Everything on an indoor reception robot stands on this part. Datum: robot's centre, x left, y backward, mm.
- Weight 540 N; after a hard push, two skids on one side carry it all.
- Castors at (±150, ±164): M6 on a 48 square turned 45°.
- M6: skids (±60, ±219), (±214, ±101); posts (±168, ±122); spring brackets x ±120, ±140, y 103.
- Pivot blocks beneath: M6 at x ±113, ±147, y −79.5; 4 mm dowels at (147, −87.5), (113, −71.5), (−113, −87.5), (−147, −71.5). They set wheel toe within 0.2°.
- M4: battery x ±20, y −100, 148; driver x ±54, y −125, −185; dock (±30, 172); pan (±88, ±152).
- Moving wheels fill x 157 to 203, y ±89; their arms and brakes reach in to x 110, y −57 to 39.
- The surrounding shell leaves 480 x 470, corners rounded.
- Sonars in the shell's front and back walls reach in at the plate's height: x ±24 beyond y ±222, and x ±96 to ±143 beyond y ±204. Their cables rise next to them.
- Each castor's inner two screws also hold a cliff sensor on top. It looks down past the plate's corner, which must end by |x| + |y| = 360.
- Rubber stops for the drooping arms, 14 across, are glued on top at (±130, 52).
- 600 a year, indoors.

The part is flat, full of holes and needed 600 times a year, so I laser-cut it from 4 mm S235 and zinc plate it. The M4 holes are tapped in the plate, which saves nuts; the M6 holes are 6.6 mm clearance.

A side skid can carry half the weight, 270 N, 46 mm outboard of a post in x. The section through the post's hole is 93 mm wide and 4 thick: 270 × 46 / 249 mm³ = 50 MPa, against 235. A front or back skid stands 97 mm beyond the posts in y. Even if the narrowest section, 208 mm between the notches, took that pair's whole moment, it would see 540 × 97 / 555 mm³ = 94 MPa, which still holds.

Each side is open beyond x = 155 for the wheel. A notch goes in to x = 104 from y −62 to 42, which leaves 3 mm or more round the moving arm and brake. Lobes reach out over the skids and castors, between the sonars.

The dowel holes are reamed to 4.1 mm in a jig. The 0.1 mm play over a 37.6 mm pitch lets a wheel toe by 0.15 degrees.

The part in FreeCAD (millimetres):

```python
"""Chassis plate."""

import math
import FreeCAD as App
import Part
from FreeCAD import Vector

X = Vector(1, 0, 0)
Y = Vector(0, 1, 0)
Z = Vector(0, 0, 1)
SIDES = (1, -1)  # left, right
CLEAR = {3: 3.4, 4: 4.5, 5: 5.5, 6: 6.6}  # clearance holes, ISO 273
CHASSIS_T = 4
CHASSIS = [(155, 92, 4), (224, 92, 6), (224, 124, 12), (196, 164, 20), (150, 210, 8), (136, 196, 4), (86, 196, 4), (86, 230, 10), (32, 230, 8), (32, 196, 4)]
NOTCH_X, NOTCH_Y = 104, (-62, 42)
CASTOR_X, CASTOR_Y = 150, 164  # as far into the corners as they can swivel; each plate turns a side to its corner
CASTORS = [(s * CASTOR_X, t * CASTOR_Y) for s in SIDES for t in (-1, 1)]
CASTOR_FIX = 48
SKIDS = [(s * x, t * y) for x, y in ((60, 219), (214, 101)) for s in SIDES for t in (-1, 1)]
SWING_X = 130
SWING_L = 90
SWING_LEAN = 28
SWING_ALONG = App.Rotation(X, SWING_LEAN).multVec(Y)
SWING_Y = -SWING_L * SWING_ALONG.y
BLOCK_FIX = 34
DOWEL_D = 4
DOWEL_PLAY = 0.1
DOWELS = [(s * BLOCK_FIX / 2, s * 8) for s in SIDES]
BRIDGE_FIX = [(s * 10, 103) for s in SIDES]
BATTERY = (174, 220, 135)
BATTERY_Y = 24
STRAP_FOOT = 22
BATTERY_FIX = [(s * 20, BATTERY_Y + t * (BATTERY[1] / 2 + STRAP_FOOT - 8)) for s in SIDES for t in (-1, 1)]
DRIVER_Y = -155
DRIVER_FIX = [(s * 54, DRIVER_Y + t * 30) for s in SIDES for t in (-1, 1)]
DOCK_FIX = [(s * 30, 172) for s in SIDES]
PAN_FIX = [(s * 88, t * 152) for s in SIDES for t in (-1, 1)]
POSTS = [(s * 168, t * 122) for s in SIDES for t in (-1, 1)]


def drill(shape, points, way, d, depth):
    """Holes in shape, from each point along way."""
    return shape.cut([Part.makeCylinder(d / 2, depth, p, way) for p in points])


def rounded_face(corners):
    """A face from corners (x, y, radius)."""
    arcs = []
    for i, (x, y, r) in enumerate(corners):
        before, after = corners[i - 1], corners[(i + 1) % len(corners)]
        p = Vector(x, y, 0)
        a = (Vector(before[0], before[1], 0) - p).normalize()
        b = (Vector(after[0], after[1], 0) - p).normalize()
        half = a.getAngle(b) / 2
        reach = r / math.tan(half)
        middle = p + (a + b).normalize() * (r / math.sin(half) - r)
        arcs.append((p + a * reach, middle, p + b * reach))
    edges = []
    for i, (start, middle, end) in enumerate(arcs):
        edges.append(Part.LineSegment(arcs[i - 1][2], start).toShape())
        edges.append(Part.Arc(start, middle, end).toShape())
    return Part.Face(Part.Wire(edges))


def sheet(corners, t):
    """A flat of sheet that lies on the XY plane."""
    return rounded_face(corners).extrude(Z * t)


CORNERS = [App.Placement(Vector(x, y, 0), App.Rotation(Y, Vector(math.copysign(1, x), math.copysign(1, y), 0))) for x, y in CASTORS]  # over each castor; y runs out to the corner
CASTOR_SCREWS, CLIFF_SCREWS = ([tuple(corner.multVec(Vector(s * CASTOR_FIX / 2, t * CASTOR_FIX / 2, 0)))[:2] for corner in CORNERS for s in SIDES] for t in (1, -1))
BRIDGE_SCREWS = [(s * SWING_X + x, y) for s in SIDES for x, y in BRIDGE_FIX]
BLOCK_SCREWS = [(s * SWING_X + t * BLOCK_FIX / 2, SWING_Y) for s in SIDES for t in SIDES]
BLOCK_DOWELS = [(s * SWING_X + x, SWING_Y - y) for s in SIDES for x, y in DOWELS]

(x, _, r), (ahead, behind) = CHASSIS[0], NOTCH_Y
notch = [(x, ahead, r), (NOTCH_X, ahead, r), (NOTCH_X, behind, r), (x, behind, r)]  # room for a wheel's brake, its swing arm and the axle's nut
left = [(a, -b, r) for a, b, r in CHASSIS[::-1]] + notch + CHASSIS
plate = sheet(left + [(-a, b, r) for a, b, r in left[::-1]], CHASSIS_T)
for points, d in ((BATTERY_FIX + DOCK_FIX + DRIVER_FIX + PAN_FIX, 4), (CASTOR_SCREWS + CLIFF_SCREWS + BRIDGE_SCREWS + POSTS + BLOCK_SCREWS + SKIDS, CLEAR[6]), (BLOCK_DOWELS, DOWEL_D + DOWEL_PLAY)):
    plate = drill(plate, [Vector(x, y, 0) for x, y in points], Z, d, CHASSIS_T)

result = plate
Part.show(result)
```
